Users fill our chiller from a can, through an opening in the top of its hood. We need the funnel below that opening.

All heights are below the hood's top face, on the opening's centre line.

- The opening is 136 x 106 mm with 26 mm corners, in 1 mm sheet.
- A rubber seal hangs from it, straight to 5 mm down, then leaning inward at 16° for another 7 mm. That skirt must press on the funnel all round, so that no splash enters the cabinet.
- A filler neck of 316 tube, 40 mm outside and 37 mm bore, leads down to the bath. Its square upper end is 46 mm down, and the funnel is carried on it.
- A motor stands 72 mm behind the centre line.

Liquids are water, glycol and ethanol, and detergent for cleaning. Volume is 2,000 a year.

The seal sets the wall's slope. At 20° the funnel closes in faster than the 16° skirt, so the skirt's end is pressed by about 0.5 mm all round.

I draw the funnel from 1 mm 316 sheet in one draw, then pierce it. There is no seam to clean, and it welds to the neck. The sloping walls, 26 mm corners and 8 mm floor radius suit drawing.

It is 40 mm deep inside and holds about 0.4 L, a buffer when the can pours faster than the neck drains. The floor is flat, so the neck's square end meets it all round. The hole is 37 mm, equal to the neck's bore, and leaves no step. A film of liquid can remain on that flat floor.

A 12 mm lip surrounds the mouth and stiffens it. The lip ends 65 mm behind the centre line, clear of the motor.

CAD program (FreeCAD, mm):

```python
"""Funnel. Its origin is on the opening's centre line, at the lip's top, 5 mm below the hood's top face."""

from math import radians, tan

import FreeCAD as App
import Part
from FreeCAD import Vector

SKIN = 1
FILL_W = 136
FILL_D = 106
FILL_R = 26
FUNNEL_H = 40
FUNNEL_SLOPE = 20
FUNNEL_LIP = 12
FUNNEL_R = 4
NECK_D, NECK_WALL = 40, 1.5


def rounded_rectangle(width, depth, corner, z):
    x, y = width / 2 - corner, depth / 2 - corner
    arcs = [
        Part.makeCircle(corner, Vector(cx, cy, z), Vector(0, 0, 1), start, start + 90)
        for cx, cy, start in [(x, y, 0), (-x, y, 90), (-x, -y, 180), (x, -y, 270)]
    ]
    edges = []
    for arc, following in zip(arcs, arcs[1:] + arcs[:1]):
        edges += [arc, Part.makeLine(arc.Vertexes[-1].Point, following.Vertexes[0].Point)]
    return Part.Wire(edges)


def rounded_plate(width, depth, corner, z, height):
    return Part.Face(rounded_rectangle(width, depth, corner, z)).extrude(Vector(0, 0, height))


def cup_form(width, depth, corner, height, slope, floor_r, lip, lip_r, sheet=0):
    """The punch of a drawn cup with these inside sizes at its mouth, or the room in its die; the lip's top lies on z = 0."""
    grow = sheet * tan(radians(45 - slope / 2))
    inset = grow - height * tan(radians(slope))
    floor_z = -sheet - height
    mouth = rounded_rectangle(width + 2 * grow, depth + 2 * grow, corner + grow, -sheet)
    floor = rounded_rectangle(width + 2 * inset, depth + 2 * inset, corner + inset, floor_z)
    form = Part.makeLoft([mouth, floor], True, True)
    floor_edges = [e for e in form.Edges if abs(e.CenterOfMass.z - floor_z) < 0.001]
    form = form.makeFillet(floor_r + sheet, floor_edges)

    form = form.fuse(rounded_plate(width + 2 * lip + 10, depth + 2 * lip + 10, corner + lip + 5, -sheet, 10))
    underside = [f for f in form.Faces if len(f.Wires) == 2][0]
    rim = min(underside.Wires, key=lambda w: w.Length)
    return form.makeFillet(lip_r + SKIN - sheet, rim.Edges)


def cup(sizes):
    width, depth, corner, height, _, _, lip, _ = sizes
    drawn = cup_form(*sizes, SKIN).cut(cup_form(*sizes))
    return drawn.common(rounded_plate(width + 2 * lip, depth + 2 * lip, corner + lip, SKIN, -2 * height))


FUNNEL_CUP = FILL_W, FILL_D, FILL_R, FUNNEL_H, FUNNEL_SLOPE, 8, FUNNEL_LIP, FUNNEL_R

funnel = cup(FUNNEL_CUP)
funnel = funnel.cut(Part.makeCylinder(NECK_D / 2 - NECK_WALL, 4, Vector(0, 0, -FUNNEL_H - 2)))

result = funnel
Part.show(result)
```
